To let a robot's turret turn slightly past 180° both ways, its end stop has a loose member that slides along a fixed 30 mm bolt, square to the radius and 332 mm from the turret's axis. A 40 mm wide dog on the turret, reaching out to 340 mm with its underside 45 mm above the bolt's axis, pushes the member against one of two 80 mm rubber rings on the bolt, whose faces are 132 mm apart. A flat track lies 47 mm below the bolt's axis, and the turret's rim turns at 300 mm radius. The push is 38 kN at peak drive torque and 60 kN in a crash, outside any seal, in dust; 300 a year.

The dog's leading flank must pass the middle by half its width, 20 mm, before the member comes home. A 48 mm hub between rings 132 mm apart slides 42 mm each way. With a tip 22 mm wide, the struck flank then stands at 31 mm, which leaves 11 mm, or nearly 2°, beyond 180°.

The tip rises 65 mm above the bolt, so the dog overlaps it by 20 mm. The push acts about 15 mm above the neck, which is 23 mm thick and 54 mm deep: 38,000 × 15 / 4,880 = 117 MPa, and 185 MPa in a crash. 42CrMo4 bears that easily.

The foot ends 0.5 mm above the track, which keeps the finger upright when it is pushed high up. The bolt's hole is 30.5 mm, so that it slides in dirt. One profile milled from a block gives the whole shape, and it is blackened.

CAD program (CadQuery, mm):

```python
"""Stop finger."""

import cadquery as cq

STOP_AXIS = (-332, 257)
STOP_FLOOR = 210
STOP_BOLT_D = 30
FINGER_WIDTH, FINGER_HUB, FINGER_TIP, FINGER_HEIGHT, FINGER_PLAY = 54, 48, 22, 65, 0.5


def finger_outline():
    """Seen along the radius from the turret's axis: x runs along the bolt, and y up from the bolt's axis."""
    side = [(FINGER_HUB / 2, STOP_FLOOR + FINGER_PLAY - STOP_AXIS[1]), (FINGER_HUB / 2, 22), (FINGER_TIP / 2, 40), (FINGER_TIP / 2, FINGER_HEIGHT)]
    return cq.Workplane("XY").polyline(side + [(-u, v) for u, v in side[::-1]]).close()


finger = (
    finger_outline()
    .extrude(FINGER_WIDTH)
    .edges("|Z").filter(lambda e: abs(e.Center().y - 40) < 0.01).fillet(12)
    .edges("|Z").filter(lambda e: abs(e.Center().y - 22) < 0.01).fillet(4)
    .edges("|Z and (<Y or >Y)").fillet(2)
)

finger_bore = (
    cq.Workplane("YZ", origin=(0, 0, FINGER_WIDTH / 2))
    .circle((STOP_BOLT_D + FINGER_PLAY) / 2)
    .extrude(FINGER_HUB, both=True)
)

result = finger.cut(finger_bore)
```
